Under a pool-cleaning robot, water and dirt are drawn into a belly slot 150 mm wide; this part closes the upper part of the gap ahead of the slot, so that the water runs in along the pool's floor. The flat belly lies 18 mm over the floor, and 12 mm must stay open for debris. The part lies against the belly, where a line of three pilot holes, 11.5 mm deep, for 3.5 x 13 mm screws, 70 mm apart, runs 9 mm ahead of the slot's edge; a steel strip 9.4 mm wide, 178 mm long and 1.5 mm thick, centred on that line, presses it up, and the screws' heads stand 2.9 mm below the strip. It meets twigs, steps and chlorinated water, and must give way to them and spring back. 30,000 are needed a year.

The gap has to shrink from 18 to 12 mm with something soft, so I mould one strip in TPE. Its foot is 180 mm long, 12 mm wide and 1.5 mm thick, with three 3.9 mm holes for the screws. The steel strip spreads their pressure, since soft material would creep out from under single heads.

The blade hangs from the foot's front edge, 1.1 mm clear of the steel strip. It is 1 mm thick and ends 6 mm under the belly, which leaves 12 mm under the blade. Slits of 1.4 mm divide it into nine leaves nearly 19 mm long. A twig should then bend only one or two leaves, while the others keep the gap closed.

Two needs keep the foot and the leaves this thin. Foot, strip and screw heads take 1.5 + 1.5 + 2.9 = 5.9 mm, so 12.1 mm stays open under the three heads; a foot of 2.5 mm would leave only 11.1 mm. The screws reach 10 mm into their holes.

The leaves must also give way backward, toward the strip. At 1.8 mm thick, under a 2.5 mm foot, they would hardly do so: the strip would stand 0.3 mm behind them, and only 2 mm of each would hang below it. At 1 mm thick they hang 4.5 mm from the foot. A leaf that a step folds back by a right angle curves to a radius of about 4.5 / 1.57 = 2.9 mm. Its inner face then lies 2.4 mm under the foot, below the 1.5 mm strip, and its outer face stretches by about 0.5 / 2.9 = 17 %, from which TPE springs back.

The foot's rear edge stays 4 mm ahead of the slot. The back of the foot is flat and serves as the parting face, so the mould needs no slides.

The model, in build123d:

```python
"""Front skirt. z = 0 is the belly; the origin is the middle screw's hole, and y points ahead, away from the slot."""

import math
from build123d import *

DRAFT = 1
MEDIUM = (3.5, 2.7, 3.9, 7.4)
FOOT_T = 1.5  # the foot's thickness: it leaves 12.1 open under the screws' heads
FLOOR_Z = 18
SKIRT_L = 180
SKIRT_SCREWS = (-70, 0, 70)
SKIRT_LEAVES = 9
SKIRT_GAPS = (12, 3)  # over the pool's floor: debris passes under the front skirt, and the rear one stops it at the intake


def slope(degrees):
    return math.tan(math.radians(degrees))


def rect(u0, u1, v0, v1, r=0):
    return [(u0, v0, r), (u1, v0, r), (u1, v1, r), (u0, v1, r)]


def outline(corners, inset=0):
    """A closed wire through corners (u, v) or (u, v, radius), moved inward by inset."""
    points = [Vector(c[0], c[1]) for c in corners]
    hand = math.copysign(1, sum(a.cross(b).Z for a, b in zip(points, points[1:] + points[:1])))
    turns = []
    for k, corner in enumerate(corners):
        come, go = (points[k] - points[k - 1]).normalized(), (points[(k + 1) % len(points)] - points[k]).normalized()
        tip = points[k] + Vector(-come.Y - go.Y, come.X + go.X) * (hand * inset / (1 + come.dot(go)))
        r = max(corner[2] - math.copysign(1, come.cross(go).Z) * hand * inset, 0.3) if len(corner) > 2 and corner[2] else 0
        reach = r * math.tan(math.acos(min(come.dot(go), 1)) / 2)
        turns.append((tip - come * reach, come, tip + go * reach))
    edges = []
    for (start, way, end), following in zip(turns, turns[1:] + turns[:1]):
        if start != end:
            edges.append(Edge.make_tangent_arc(start, way, end))
        if end != following[0]:
            edges.append(Edge.make_line(end, following[0]))
    return Wire(edges)


def pad(corners, a, b, plane=Plane.XY, draft=DRAFT, inset=0):
    """An extrusion from level a to level b of the plane, which narrows by its draft as it goes."""
    start = plane.offset(a) * outline(corners, inset)
    if not draft:
        return Solid.extrude(Face(start), plane.z_dir * (b - a))
    return Solid.make_loft([start, plane.offset(b) * outline(corners, inset + abs(b - a) * slope(draft))], ruled=True)


def post(u, v, d, a, b, plane=Plane.XY, draft=DRAFT):
    """A round pad, d across at level a."""
    base = Plane(plane.from_local_coords((u, v, a)), x_dir=plane.x_dir, z_dir=plane.z_dir * math.copysign(1, b - a))
    return Solid.make_cone(d / 2, d / 2 - abs(b - a) * slope(draft), abs(b - a), base) if draft else Solid.make_cylinder(d / 2, abs(b - a), base)


def pin(u, v, d, a, b, plane=Plane.XY):
    return post(u, v, d, a, b, plane, 0)


gap = SKIRT_GAPS[0]

leaf = (SKIRT_L + 1.2) / SKIRT_LEAVES
with BuildPart() as skirt:
    add(pad(rect(-SKIRT_L / 2, SKIRT_L / 2, -5, 7), 0, -FOOT_T))
    add([pad(rect(-SKIRT_L / 2 + k * leaf + 0.1, -SKIRT_L / 2 + (k + 1) * leaf - 1.3, 5.8, 6.8), -FOOT_T, gap - FLOOR_Z) for k in range(SKIRT_LEAVES)])  # thin, and clear of the steel strip, so that they bend back
    add([pin(x, 0, MEDIUM[2], 0, -FOOT_T) for x in SKIRT_SCREWS], mode=Mode.SUBTRACT)

result = skirt.part
```
